The last gear of a toy robot's track drive turns a standard cross axle, 4.7 mm over its tips with 1.8 mm arms, which is pushed 7.7 mm into it, one 8 mm pitch less its gaps, from outside the box. Measured along its axis from the middle of the box, a thrust rib ends at 0.55 mm, a split bearing rib with a 3.9 mm bore lies at 2.85 to 3.95, and the side wall, also a split bearing, with a 7.2 mm bore, lies at 18.3 to 19.9. An acetal pinion of ten teeth, module 0.5, drives it 3.6 to 1 at 11.5 mm between centres, over 8.5 to 12.0; the 18.6 mm wheel on that pinion's shaft turns at 6.0 to 8.5. It runs at 168 rpm and 31 mN m, with 71 at stall, greased and indoors, and 60,000 are needed a year.

Gear and axle socket can be one piece, which saves a joint that would have to carry 71 mN m. Nylon runs well against the acetal pinion, and moulding forms the teeth and the cross hole together.

A ratio of 3.6 to ten teeth asks for 36. The wheel is 2.8 mm wide, inside the pinion's length, and at stall its teeth carry 71 / 9 = 7.9 N.

The socket is 7.9 mm deep and ends just outside the wheel, so the wheel keeps a solid middle. Round its mouth a 7.0 mm journal turns in the side wall. Behind that, a 7.8 mm shoulder stops 0.15 mm short of the wall, so the gear cannot be pulled out with the axle.

Inward, a spigot 3.6 mm across at its tip runs to the thrust rib. The neighbouring wheel comes within 2.2 mm of the axis, and the drafted spigot still clears it by 0.3 mm.

The model, in CadQuery:

```python
"""Output gear."""

import math
import cadquery as cq

P = 8
GAP = 0.1  # from a brick's face to its grid plane
WIDE = 7.6
DRAFT = 0.5  # on the sides of every brick
CROSS, CROSS_ARM, LEAD_IN, LEAD_DEEP = 4.8, 1.8, 0.3, 0.8
BOX_WIDE = 5 * P - 2 * GAP
WALL = 1.6
MODULE, PRESSURE, SHIFT, BACKLASH = 0.5, 20, 0.3, 0.08
WHEEL_TEETH = 36
END_PLAY = 0.15
SEAM_RIB = 1.1
THRUST_X = SEAM_RIB / 2 + END_PLAY  # where the gears' hubs end, beside the rib in the middle of the box
OUTPUT_WHEEL = (9.0, 11.8)
JOURNAL = 7.0
SPIGOT = 3.6


def polar(r, angle):
    return r * math.cos(math.radians(angle)), r * math.sin(math.radians(angle))


def peg(d, root, tip):
    """A round boss or core about Z that is d across at its tip, with draft."""
    long = abs(tip - root)
    root_r = d / 2 + long * math.tan(math.radians(DRAFT))
    return cq.Workplane(obj=cq.Solid.makeCone(root_r, d / 2, long, cq.Vector(0, 0, root), cq.Vector(0, 0, tip - root)))


def socket(mouth):
    """A blind cross hole for one pitch of axle, down from the height mouth, with a lead-in at the top."""
    top = cq.Workplane("XY", origin=(0, 0, mouth))
    tool = top.rect(CROSS, CROSS_ARM).extrude(GAP - P)
    tool = tool.union(top.rect(CROSS_ARM, CROSS).extrude(GAP - P))
    lead_in = (
        top.rect(CROSS + LEAD_IN, CROSS_ARM + LEAD_IN)
        .workplane(offset=-2 * LEAD_DEEP)
        .rect(CROSS - LEAD_IN, CROSS_ARM - LEAD_IN)
        .loft(ruled=True, combine=False)
    )
    return tool.union(lead_in).union(lead_in.rotate((0, 0, 0), (0, 0, 1), 90))


def involute(angle):
    return math.tan(angle) - angle


def half_tooth(teeth, shift, r):
    """Half the angle, in radians, that a tooth takes at the radius r."""
    pitch_r, pressure = MODULE * teeth / 2, math.radians(PRESSURE)
    thick = MODULE * (math.pi / 2 + 2 * shift * math.tan(pressure)) - BACKLASH / 2
    return thick / 2 / pitch_r + involute(pressure) - involute(math.acos(min(pitch_r * math.cos(pressure) / r, 1)))


def gear(teeth, z):
    """The outline of involute teeth, the first on +X. Wheels are shifted inward."""
    shift = -SHIFT
    pitch_r = MODULE * teeth / 2
    root, tip = pitch_r + MODULE * (shift - 1.25), pitch_r + MODULE * (shift + 0.9)
    start = max(pitch_r * math.cos(math.radians(PRESSURE)), root + 0.2)
    radii = (root, start, (start + tip) / 2, tip)
    outline = cq.Workplane("XY", origin=(0, 0, z))
    for k in range(teeth):
        up, down = [
            [polar(r, 360 * k / teeth + side * math.degrees(half_tooth(teeth, shift, r))) for r in radii]
            for side in (-1, 1)
        ]
        outline = outline.lineTo(*up[0]) if k else outline.moveTo(*up[0])
        outline = (
            outline.lineTo(*up[1])
            .threePointArc(up[2], up[3])
            .lineTo(*down[3])
            .threePointArc(down[2], down[1])
            .lineTo(*down[0])
        )
    return outline.close()


def make_output_gear():
    """The last wheel, with the cross-axle socket in its hub."""
    end, shoulder = BOX_WIDE / 2, BOX_WIDE / 2 - WALL - END_PLAY
    return (
        gear(WHEEL_TEETH, OUTPUT_WHEEL[0])
        .extrude(OUTPUT_WHEEL[1] - OUTPUT_WHEEL[0])
        .union(peg(SPIGOT, OUTPUT_WHEEL[0], THRUST_X))
        .union(peg(WIDE + 0.2, OUTPUT_WHEEL[1], shoulder))
        .union(peg(JOURNAL, shoulder, end))
        .cut(socket(end))
    )


result = make_output_gear()
```
